Where two links of a robot wrist meet, a ring hides the seam and keeps a dust seal pressed shut. Four go into each arm, 16,000 a year.

It sits on a smooth PTFE band 74 mm across. At one end is a fixed shoulder. At the other, 7.3 mm away, lies a loose PTFE ring, 1 mm thick and 76 mm outside, which must be pushed against the next housing's face. At three of the four seams that face turns, and the drag must stay small for a joint rated at 14 N m.

It goes on after the seam's screws, over the neighbouring 76 mm housing, and a dealer pulls it off again to get at them. It must stay put by itself, and meets hands, splashes and traces of grease. It may stand up to 2 mm proud of the housing.

The ring has to stretch over a housing and then grip by itself, so it is one closed ring of rubber. NBR stands grease. A plain band like this is compression moulded.

It is moulded 72.4 mm inside and stretches to 74 mm on its seat. That 2.2 % keeps it in place without glue. The wall is 2 mm, which leaves it about 1 mm proud of the housing and easy to grip with the fingers.

Its width does the sealing. It is 7.7 mm wide in a space of 7.3 mm, so it is squeezed endways and acts as the spring behind the PTFE ring. Only the inner 1 mm of the wall, some 236 mm² in all, bears on the PTFE ring; the outer 1 mm stands proud of it and adds little. With a modulus of about 5 MPa, and some width lost in stretching, which leaves a squeeze of about 4 %, the push comes to 5 × 0.04 × 236, or roughly 50 N. PTFE at a friction of 0.1 then drags with about 50 × 0.1 × 0.038 = 0.2 N m, small against 14. As the PTFE wears, the rubber follows.

The part in CadQuery (millimetres):

```python
"""Small flat ring."""

import cadquery as cq

GAP = 0.5  # between the two sides of a seam
SLIDE_RING = 0.5
FLAT_RING = 1
WEAR_RING = 1
RUBBER = dict(thick=2, stretch=0.8, squeeze=0.4)  # the flat ring as moulded: smaller in radius and wider than its seat
SMALL_SEAM = dict(r=38, band=7.8)

band_r = SMALL_SEAM["r"] - SLIDE_RING - FLAT_RING
ring_width = SMALL_SEAM["band"] + GAP - WEAR_RING + RUBBER["squeeze"]


def ring(inner_r, outer_r, height):
    return cq.Workplane("XY").circle(outer_r).circle(inner_r).extrude(height)


r = band_r + SLIDE_RING - RUBBER["stretch"]

result = ring(r, r + RUBBER["thick"], ring_width)
```
